The switch of our drone sits deep in the body, and the user needs something to press. Heights are from the floor, and everything is round about one vertical axis.

The switch has a plunger 3.5 mm across that ends at height 46. It moves 0.3 mm at about 1.6 N, and its own spring returns it. The canopy has a hole of 8.8 mm there, and its outer face is at about 47.7. A collar round the hole reaches down to 45.1.

The button must stay in the body when the craft is shaken or turned over. It must not rub on the canopy or press the switch by itself. On the line it is put in place before the canopy is laid on from above, and it must stand there without being held. Quantity: 100,000 a year.

A cap pushed onto the plunger stands by itself while the canopy comes down. Its socket is 3.6 mm for the 3.5 mm plunger, with a wider mouth to find it, and three ribs along it grip at 3.44 mm. It bottoms on the plunger's end at 46, so the height doesn't depend on how hard it was pushed.

A plain socket of 3.44 mm would grip too tightly for the switch. Its wall would be 2.3 mm thick and hardly give, so the 0.06 mm of interference would press at about 15 MPa over a length of 2.1 mm. At a friction of 0.25, pushing the cap home would take roughly 80 N, and a switch of this kind commonly stands about 30 N on its plunger. The ribs are 0.08 mm high and pointed at 90 degrees, so that only their tips crush. The plunger flattens each by 0.03 mm, to a face 0.06 mm wide. Three such faces, 2.1 mm long, make 0.38 mm², and ABS resists crushing there with about 100 MPa. That is 38 N on the plunger's side, and at the same friction the cap goes home at about 10 N.

The cap is 8 mm across. That leaves 0.4 mm all round in the hole, enough for a switch that sits a little off centre. The top is at 48.6, about 0.9 mm proud of the canopy. It stays proud after the 0.3 mm of travel.

A flange of 10.2 mm below the hole keeps the cap captive if it works loose. Its top is at 44.5, 0.6 mm under the collar, so the canopy never touches it in use.

ABS, injection moulded, parted under the flange. A smaller bore above the plunger's end leaves a roof 1.2 mm thick, where there would otherwise be 2.6 mm. The side wall stays thick, 2.2 mm round the socket and 2.8 mm round the smaller bore, so the top can still sink a little near its rim.

The part in OpenSCAD (millimetres):

```openscad
// Power button.

$fn = 96;

SKIN = 1.0;
CANOPY_TOP = 48;
FLIGHT_SIZE = [42, 45, 1];
FLIGHT_Z = 30;
FLIGHT_TOP = FLIGHT_Z + FLIGHT_SIZE[2];
SWITCH_HEIGHT = 15;
BUTTON_D = 8;
BUTTON_FLANGE_Z = CANOPY_TOP - 3.5;
eps = 0.01;

// A cap that is pushed on the switch's plunger, and whose flange keeps it captive, clear under the canopy's collar
module power_button() {
    edge = BUTTON_D / 2;
    flange = BUTTON_FLANGE_Z;
    seat = FLIGHT_TOP + SWITCH_HEIGHT;

    difference() {
        union() {
            rotate_extrude()
                polygon([
                    [0, CANOPY_TOP + 0.6], [edge - 0.5, CANOPY_TOP + 0.5], [edge - 0.05, CANOPY_TOP + 0.1],
                    [edge, flange], [edge + 1.1, flange], [edge + 1.1, flange - SKIN],
                    [1.8, flange - SKIN], [1.8, seat], [1.2, seat],
                    [1.2, CANOPY_TOP - 0.6], [0, CANOPY_TOP - 0.6]
                ]);

            // Three pointed ribs grip the plunger; their tips crush, so that the switch isn't overloaded
            for (a = [90, 210, 330])
                rotate([0, 0, a])
                    translate([1.72, 0, flange - SKIN])
                        linear_extrude(height = seat - flange + SKIN + eps)
                            polygon([[0, 0], [0.2, -0.2], [0.2, 0.2]]);
        }

        // The mouth, which also slopes the ribs' ends
        translate([0, 0, flange - SKIN - eps])
            cylinder(h = 0.4 + eps, r1 = 2 + eps * 0.3 / 0.4, r2 = 1.7);
    }
}

power_button();
```
